Oil for a grab passes at 350 bar between a cast base and a bronze stem that stands on it and has to be free to shift sideways by about a quarter of a millimetre. The link between them sits in two facing 15 mm bores, 6.5 mm deep in the base and 15 mm deep in the stem, measured from their joint; it must leave a 10 mm passage and keep the oil from the case outside, which stands at 30 bar at most in work and never over 50 bar. With two in each rotator, 800 are needed a year.

A loose tube with an O-ring at each end lets the stem shift, where a screwed or pressed one would hold it. It is 21 mm long, half a millimetre less than the two bores together, and 14.92 mm across.

At 350 bar an O-ring would creep into the gap, so each groove is 3 mm wide: 2 for the ring and 1 for a back-up ring on the case's side. The grooves begin 1 mm from the ends, and so both fit even in the shallow bore of the base. Between them the tube is waisted to 14 mm, which gives it room to tilt on its two rings.

Under the grooves only 1.3 mm of wall is left round the 10 mm passage. Reckoned as a thick wall, that is 35 x (6.3² + 5²) / (6.3² - 5²) = 154 MPa at the bore, easy for 42CrMo4. Each tube is turned, drilled and grooved from bar in one chucking.

CAD program (build123d, mm):

```python
"""Transfer tube. Carries a grab line from the base into the stem. Its waist lets it tilt on its two O-rings, which have back-up rings for 350 bar. z = 0 is its end in the base, 6.5 below the joint."""

from build123d import *

BREAK = 0.5
PASSAGE_D = 10
TUBE_D, TUBE_L, TUBE_PLAY, TUBE_LAND, TUBE_WAIST_D = 15, 21, 0.08, 1, 14
TUBE_GLAND = 1.2
TUBE_GLAND_W = 2
BACKUP_T = 1
TUBE_GROOVE_W = TUBE_GLAND_W + BACKUP_T
TUBE_GROOVES = (TUBE_LAND, TUBE_L - TUBE_LAND - TUBE_GROOVE_W)


def half_section(*outline):
    """Half the section of a turned piece, from (radius, height) corners; a third number rounds that corner."""
    with BuildSketch(Plane.XZ) as sketch:
        with BuildLine():
            Polyline(*[corner[:2] for corner in outline], close=True)
        make_face()
        for r, z, radius in (corner for corner in outline if len(corner) == 3):
            fillet(sketch.vertices().sort_by_distance((r, z))[0], radius)
    return sketch.sketch


def groove(r, floor, z, width, *root):
    """The corners of a groove from z upward; a further number rounds its roots."""
    return [(r, z), (floor, z, *root), (floor, z + width, *root), (r, z + width)]


r, bore, floor, nose = (TUBE_D - TUBE_PLAY) / 2, PASSAGE_D / 2, TUBE_D / 2 - TUBE_GLAND, 2 * TUBE_LAND + TUBE_GROOVE_W
lower, upper = (groove(r, floor, z, TUBE_GROOVE_W) for z in TUBE_GROOVES)
with BuildPart() as tube:
    revolve(half_section(
        (bore, 0), (r - BREAK, 0), (r, BREAK), *lower, *groove(r, TUBE_WAIST_D / 2, nose, TUBE_L - 2 * nose), *upper,
        (r, TUBE_L - BREAK), (r - BREAK, TUBE_L), (bore, TUBE_L)), Axis.Z)

result = tube.part
```
